- Last gear of a toy's wheel drive. It also carries the axle in its outer bearing and acts as the stop for a slipping wheel hub.
- Datum: the gear's inner face, on the axle line; z toward the wheel; mm.
- Driving pinion: 8 teeth, module 0.4, 20°, profile shift +0.3, centre distance 5.4; it reaches z 2.05. A larger wheel beside it ends at z −0.6.
- Required reduction: 2.375.
- Axle: 2 mm steel, which must never slip in the gear. The hub's spring bears under its head and pulls it toward the wheel with 10 N, all the time.
- Chassis wall, ABS: from z 2.2 to 4.05, with a 4.0 slot.
- The hub presses inward with 10 N and must stop at z 4.2.
- Torque: 7 mN m at most; about 200 rpm; greased. Load in the wall's slot: 75 N, briefly.
- 400,000 a year.

Gear, bearing and stop sit on one line, so I make them one piece. Acetal slides well in an ABS slot and moulds accurate small teeth.

The ratio gives 8 × 2.375 = 19 teeth. A profile shift of −0.3 balances the pinion's +0.3 and keeps the centres at 5.4 mm. Each tooth is 0.05 mm thinner for backlash. The face is 2 mm wide, which leaves 0.2 mm to the wall. At the 3.8 mm pitch radius, 7 mN m puts only 1.8 N on the teeth.

A sleeve of 3.8 mm continues through the 4.0 mm slot and ends at z 4.2. Its end stops the hub 0.15 mm clear of the wall, however far the axle is pressed in.

The bore is 1.96 ±0.015 mm for the press fit, with a 0.2 mm chamfer at the wheel end, where the axle enters. It grips a 2.00 mm axle by 0.025 to 0.055 mm. A bore of 1.985 mm would grip by only 0.015 mm, and one moulded that much too large would have no grip, so the spring would push the axle out and the wheel would lose its drive. Even the least grip is enough once the acetal has relaxed to a modulus of about 1000 MPa. With a factor of 2.1 for the sleeve's thin wall, it presses with 0.025 / 2 × 1000 / 2.1 = 5.9 MPa on 25 mm² of bore, and at a greased friction of 0.1 that holds 15 N. The spring's 10 N along the axle and the torque's 7 N round it make 12 N together.

The model, in CadQuery:

```python
"""Axle gear. Its sleeve reaches through the bay's wall to the hub, and so sets the wheel's end float."""

import math
import cadquery as cq

TYRE_W = 6
TRACK = 37.6
HUB_NOSE = (5.6, 0.4)
HUB_FOOT = (TRACK - TYRE_W) / 2 - HUB_NOSE[1]
AXLE_D = 2
JOURNAL_D = 3.8  # the gear's sleeve, which runs in the bay's outer wall
GRIP = 0.04  # on the diameter; the bore's limits of ±0.015 leave at least 0.025
SPUR_MODULE = 0.4
PRESSURE = 20
SHIFT = 0.3
LONG_TIP = 0.02
BACKLASH = 0.05
AXLE_TEETH = 19
GEAR_W = 2
AXLE_GEAR_X = 11.2


def teeth(module, count, width, shift=0.0, thin=0.0, long=0.0):
    """An involute gear with a tooth on +x; thin comes off each tooth, and long is added to its tip."""
    pressure, pitch = math.radians(PRESSURE), module * count / 2
    base, root, tip = pitch * math.cos(pressure), pitch + module * (shift - 1.25), pitch + module * (shift + 1) + long
    involute = lambda angle: math.tan(angle) - angle
    at_base = (module * (math.pi / 2 + 2 * shift * math.tan(pressure)) - thin) / (2 * pitch) + involute(pressure)
    half = lambda r: at_base - involute(math.acos(min(base / r, 1)))
    middle = base + (tip - base) * 0.4
    step = math.tau / count
    polar = lambda r, a: (r * math.cos(a), r * math.sin(a))

    outline = cq.Workplane("XY").moveTo(*polar(root, -at_base))
    for k in range(count):
        a = k * step
        outline = (
            outline.lineTo(*polar(base, a - at_base))
            .threePointArc(polar(middle, a - half(middle)), polar(tip, a - half(tip)))
            .lineTo(*polar(tip, a + half(tip)))
            .threePointArc(polar(middle, a + half(middle)), polar(base, a + at_base))
            .lineTo(*polar(root, a + at_base))
        )
        if k < count - 1:
            outline = outline.lineTo(*polar(root, a + step - at_base))
    return (
        outline.close()
        .extrude(width)
        .edges("|Z")
        .filter(lambda e: math.hypot(e.Center().x, e.Center().y) < root + 0.01)
        .fillet(0.3 * module)
    )


sleeve = cq.Workplane("XY").circle(JOURNAL_D / 2).extrude(HUB_FOOT - AXLE_GEAR_X)

gear = (
    teeth(SPUR_MODULE, AXLE_TEETH, GEAR_W, -SHIFT, BACKLASH, LONG_TIP)
    .union(sleeve)
    .faces(">Z")
    .workplane(origin=(0, 0, 0))
    .hole(AXLE_D - GRIP)
    .faces(">Z")
    .edges(cq.selectors.RadiusNthSelector(0))
    .chamfer(0.2)
)

result = gear
```
